A small driven wheel draws strap off a reel. This lever presses a roller against the strap on the wheel.

- Datum: the pivot's axis, square to a mounting plate.
- Pivot: a fixed steel tube, 12.7 mm outside. Between the washers at its ends 23.0 mm is free for the lever.
- Roller: bought, with an M12 x 1.5 stud parallel to the pivot, 70 mm from it.
- Spring: 18 mm outside, 244 N, pushing square to the lever 50 mm from the pivot on the other side, 13.7 mm above the plate. The lower washer is 2.5 mm thick.
- The lever swings up to 5.6 degrees and must never bind, even with dust and plating.
- Nip at the roller: at least 150 N.
- 40 a year.

A straight bar with the pivot between spring and roller is all this takes. The nip is 244 x 50 / 70 = 174 N.

Square bar of 22.225 is far stronger than it must be: 244 N x 50 mm gives 8 MPa beside the pivot hole. Its size comes from the fits. It fills the 23.0 between the washers but for 0.78, enough play for the bar's tolerance and zinc plating. The pivot hole is 1.7 diameters long, so the lever doesn't tilt, and the stud has ample thread. The bar's middle lies 13.6 above the plate, so the spring pushes on its centre.

It is 150 long, 15 past both spring and roller axes, which gives the spring a full seat. The pivot is reamed to 12.8 for the 12.7 tube.

S235 bar is sawn, drilled, reamed and tapped, then zinc plated. Nothing needs milling.

CAD program (FreeCAD, mm):

```python
"""Pre-feed lever. The origin is on the pivot's axis at the middle of the bar, 13.6 above the mounting plate; the roller's end is at +x."""

import FreeCAD as App
import Part
from FreeCAD import Vector

PINCH_BAR = 22.225
PINCH_ENDS = 15
KR_STUD = (12, 25)
PREFEED_ARM = 70
PREFEED_TAIL = 50
PIVOT_TUBE = (12.7, 3, 25.5)


def pierce(shape, spots, d, z=0, reach=200):
    """Holes along z through a plate, or through all that lies within reach of the height z."""
    for x, y in spots:
        shape = shape.cut(Part.makeCylinder(d / 2, 2 * reach, Vector(x, y, z - reach)))
    return shape


arm = PREFEED_ARM
tail = PREFEED_TAIL
pivot = PIVOT_TUBE[0] + 0.1

part = Part.makeBox(
    tail + arm + 2 * PINCH_ENDS,
    PINCH_BAR,
    PINCH_BAR,
    Vector(-tail - PINCH_ENDS, -PINCH_BAR / 2, -PINCH_BAR / 2),
)
part = pierce(part, [(0, 0)], pivot)
part = pierce(part, [(arm, 0)], KR_STUD[0])

result = part
Part.show(result)
```
